Under the spout of a laboratory dispenser, a valve barrel shows from the front. The apron screens it and anchors the tether of the outlet's cap. Reach is from the pump's axis and height from the bottle's rim, in mm.
- Barrel: upright, Ø14, at reach 57.5, chamfered at its foot. A groove, Ø12.8, runs from height 17.8 to 20. The apron goes on from below without tools.
- A pipe, Ø7.2, runs from the barrel toward the pump, its axis at height 22.5.
- Ahead of the barrel, the space above height 20 is taken.
- Spout arm: side walls 9.3 off centre; lower edge at height 12.5.
- Tether: 0.8 thick, underside at height 17, hung at reach 75.5. Its slotted eye is 2.8 wide inside and 5.2 outside, slides 4 and swings 40°.
- Splashes of acid and ethanol; steam at 121 °C.
- 20,000 a year.

The apron carries no reagent and little load, so it is moulded in PP, which stands splashes and steam.

A ring 2 mm thick snaps into the barrel's groove. Its 13 mm bore has to pass the 14 mm barrel, so it is slit toward the pump and can spring open. The pipe dips into the 5.6 mm slit and stops the apron from turning.

The skirt is 1.5 mm thick and stands only round the barrel's front, where it is seen. Its foot is level with the arm's edge, then rises forward at 33°.

A tongue carries the tether's peg at reach 75.5. The peg's neck is 2.6 mm thick and 1.1 mm long, which leaves the 0.8 mm tether free to swing. Its 3.5 mm head overlaps the eye by 0.35 mm a side. The tether's eye sweeps 4 + 2.6 = 6.6 mm round the peg, so the skirt is cut back to 6.8 mm.

CAD program (build123d, mm):

```python
"""Apron. Its slit ring snaps up into the barrel's groove and is keyed by the return pipe; its tongue carries the tether's peg."""

from math import radians, tan
from build123d import *

WALL = 2
DRAFT = 1
PLAY = 0.2
ARM_LOW = 12.5
PLUG_AT = 57.5
BARREL_D = 14
CLIP_D = 12.8
PEG_AT = 75.5
PEG_D = 2.6
PEG_H = 17
EYE_D = 5.2
TETHER_SLACK = 4
APRON_AT, APRON_HALF, APRON_TOP, APRON_SLOPE, APRON_KNEE = 63.5, 8.4, 20, 33, 65.5
BEND_AT = 119.5
BEND_R = 16.5
TIP_AT = BEND_AT + BEND_R
CUT = Mode.SUBTRACT
SIDE = Plane((0, 0, 0), x_dir=(0, -1, 0), z_dir=(-1, 0, 0))  # sketches in (reach, height)


def upright(reach=0):
    """Sketch plane (radius, height) about an upright axis."""
    return Plane.XZ.offset(reach)


def level(height=0):
    """Sketch plane (radius, reach) about an axis along the spout."""
    return Plane((0, 0, height), x_dir=(1, 0, 0), z_dir=(0, 0, -1))


def sketch(plane, *corners):
    """A face through corners (u, v), or (u, v, radius) where they are rounded."""
    with BuildSketch(plane) as face:
        Polygon(*[c[:2] for c in corners], align=None)
        for u, v, radius in (c for c in corners if len(c) == 3):
            fillet(face.vertices().sort_by_distance((u, v, 0))[0], radius)
    return face.sketch


def spin(*corners, on=upright(), mode=Mode.ADD):
    """Revolves a half section."""
    return revolve(sketch(on, *corners), Axis(on.origin, on.y_dir), mode=mode)


def rod(d, start, end, on=upright(), end_d=None, mode=Mode.ADD):
    """A round boss or hole, drafted if it has an end diameter."""
    return spin((0, start), (d / 2, start), ((end_d or d) / 2, end), (0, end), on=on, mode=mode)


def apron_hollow():
    """What lies under the apron: its skirt begins beside the barrel, rises toward the front, and is recessed for the tether's eye."""
    deck, skirt, sweep = APRON_TOP - WALL, 1.5, 2 * (TETHER_SLACK + PLAY) + EYE_D
    front, eye = APRON_KNEE + (deck - ARM_LOW) / tan(radians(APRON_SLOPE)), upright(PEG_AT)
    with BuildPart() as p:
        with BuildSketch(level(deck)), Locations((0, PLUG_AT)):
            SlotCenterPoint((0, 0), (0, APRON_AT - PLUG_AT), 2 * (APRON_HALF - skirt))
        extrude(amount=deck, taper=-DRAFT)
        rod(sweep + 2 * skirt + 0.3, deck, PEG_H - 1.5, eye, sweep + 2 * skirt, CUT)
        rod(sweep, deck, 0, eye, sweep + 2)
        extrude(sketch(SIDE, (0, deck), (APRON_AT - 2, deck), (APRON_AT - 1, ARM_LOW), (APRON_KNEE, ARM_LOW), (front, deck), (TIP_AT, deck), (TIP_AT, -10), (0, -10)), 30, both=True)
    return p.part


deck, peg = APRON_TOP - WALL, PEG_D / 2
with BuildPart() as p:
    with BuildSketch(level(APRON_TOP)), Locations((0, (PLUG_AT + APRON_AT) / 2)):
        SlotCenterToCenter(APRON_AT - PLUG_AT, 2 * APRON_HALF, rotation=90)
    extrude(amount=APRON_TOP - ARM_LOW, taper=-DRAFT)
    add(apron_hollow(), mode=CUT)
    with BuildSketch(level(APRON_TOP)), Locations((0, PLUG_AT)):
        Circle((CLIP_D + PLAY) / 2)
        Rectangle(5.6, BARREL_D, align=(Align.CENTER, Align.MAX))
    extrude(amount=WALL, mode=CUT)
    with BuildSketch(level(deck)), Locations((0, PEG_AT - 2.5)):
        SlotCenterToCenter(5, PEG_D + 1.6, rotation=90)
    extrude(amount=-1.1)
    spin((0, deck), (peg, deck), (peg, PEG_H - 0.1), (peg + 0.45, PEG_H - 0.1), (peg + 0.45, PEG_H - 0.4), (peg - 0.2, PEG_H - 1.3), (0, PEG_H - 1.3), on=upright(PEG_AT))

result = p.part
```
